Each 10 kV terminal of an outdoor transformer is an M12 stem through the earthed cover. This part insulates it. Heights are from the cover's top.

- Cover: hole 74 mm. Gasket 100 × 69 mm, squeezed between heights 6 and 10.8.
- Three earthed claws hold it down at height 32, 46 mm from the axis. To come off their studs they rise to 82, then go outwards.
- Stem: an O-ring of 6 mm cord and a cap seal it at height 229. A 40 mm pad bears at −90, with 3 kN from springs. A cross pin, 4 × 30 mm at −83, must be kept from turning.
- Cable pull: 500 N at height 279.
- 75 kV impulse; surface path from cap to claws at least 300 mm.
- Rain, −25 to 40 °C; oil at up to 100 °C below.
- Firing: sizes stray 3%, and long bores bow.
- 600 a year.

Rain, hot oil and 75 kV call for glazed porcelain, turned leather-hard and then fired.

Three sheds of 144 mm stand 31 mm out from the 82 mm body. The height above the flange is 229 − 32 = 197 mm, and each shed adds about 50 mm, so the surface path is about 345 mm. The lowest shed starts at 92 mm, which lets the claws out.

The bore is 20 mm, so that a bowed piece still takes the 12 mm stem. Its top 25 mm narrow to 16 mm, which leaves only a 2 mm gap under the O-ring. The 69 mm spigot has 5 mm of play in the hole for firing's scatter.

The gasket lies in a recess whose lip stays 2 mm off the seat, so the flange never bears on steel. A slot of 34 × 5.5 mm in the tail holds the cross pin.

The cable's pull bends the 76 mm neck with 500 N × 247 mm / 42,900 mm³ = 2.9 MPa.

The model, in build123d:

```python
"""HV porcelain."""

from types import SimpleNamespace as Sizes
from build123d import *

COVER_T = 10
SQUEEZED = 0.8  # the flat gasket sits at this share of its free thickness
SEAT_T = 6
BUSHING_GASKET_T = 6
SKIRT_GAP = 2
SPIGOT_PLAY = 5
STEM_GAP = 2
HV = Sizes(stem=12, hole=74, tail=90, flange_d=120, flange=32, foot_d=76, body_d=82, shed_d=144, sheds=(98, 150, 200),
           top_d=48, body=229, cap_d=70, cap_h=33, cap_pad=1, cord=6, stem_top=312, stem_tail=132, circle=160, stud=60, seat_d=206)
HV_BORE = 20
HV_THROAT_L = 25
STEM_KEY = Sizes(d=4, l=30, up=7, slot_w=5.5, slot_l=34, slot_h=14)  # a cross pin in a slot of the porcelain keeps the stem from turning


def outline(corners, plane=Plane.XY):
    """A face through corners (u, v), or (u, v, radius) where one is rounded."""
    turn = sum(a[0] * b[1] - b[0] * a[1] for a, b in zip(corners, [*corners[1:], corners[0]]))
    with BuildSketch(plane) as sketch:
        Polygon(*[c[:2] for c in (corners if turn > 0 else corners[::-1])], align=None)
        for u, v, radius in (c for c in corners if len(c) == 3):
            fillet(sketch.vertices().sort_by_distance((u, v, 0))[0], radius)
    return sketch.sketch


def half_section(corners):
    """The section (radius, height) of a piece that is round about Z."""
    return outline(corners, Plane.XZ)


bore, tail, flange, body, shed = HV_BORE / 2, (HV.hole - SPIGOT_PLAY) / 2, HV.flange_d / 2, HV.body_d / 2, HV.shed_d / 2
groove, foot = SEAT_T + BUSHING_GASKET_T * SQUEEZED, SEAT_T + SKIRT_GAP
corners = [(bore, -HV.tail), (tail - 6, -HV.tail, 8), (tail, -2 * COVER_T), (tail, groove), (flange - 6, groove), (flange - 6, foot),
           (flange, foot), (flange, HV.flange, 2), (HV.foot_d / 2, HV.flange, 6)]
for z in HV.sheds:
    corners += [(body, z - 6, 6), (shed, z - 6, 3.5), (shed - 1, z + 2, 5), (body, z + 13, 8)]
throat, waist = HV.stem / 2 + STEM_GAP, HV.body - HV_THROAT_L
with BuildPart() as porcelain:
    revolve(half_section([*corners[:-1], (HV.top_d / 2, HV.body - 4, 4), (HV.top_d / 2, HV.body),
                          (throat, HV.body), (throat, waist), (bore, waist - HV_BORE)]), Axis.Z)
    with BuildSketch(Plane.XY.offset(-HV.tail)):
        SlotOverall(STEM_KEY.slot_l, STEM_KEY.slot_w)
    extrude(amount=STEM_KEY.slot_h, mode=Mode.SUBTRACT)

result = porcelain.part
```
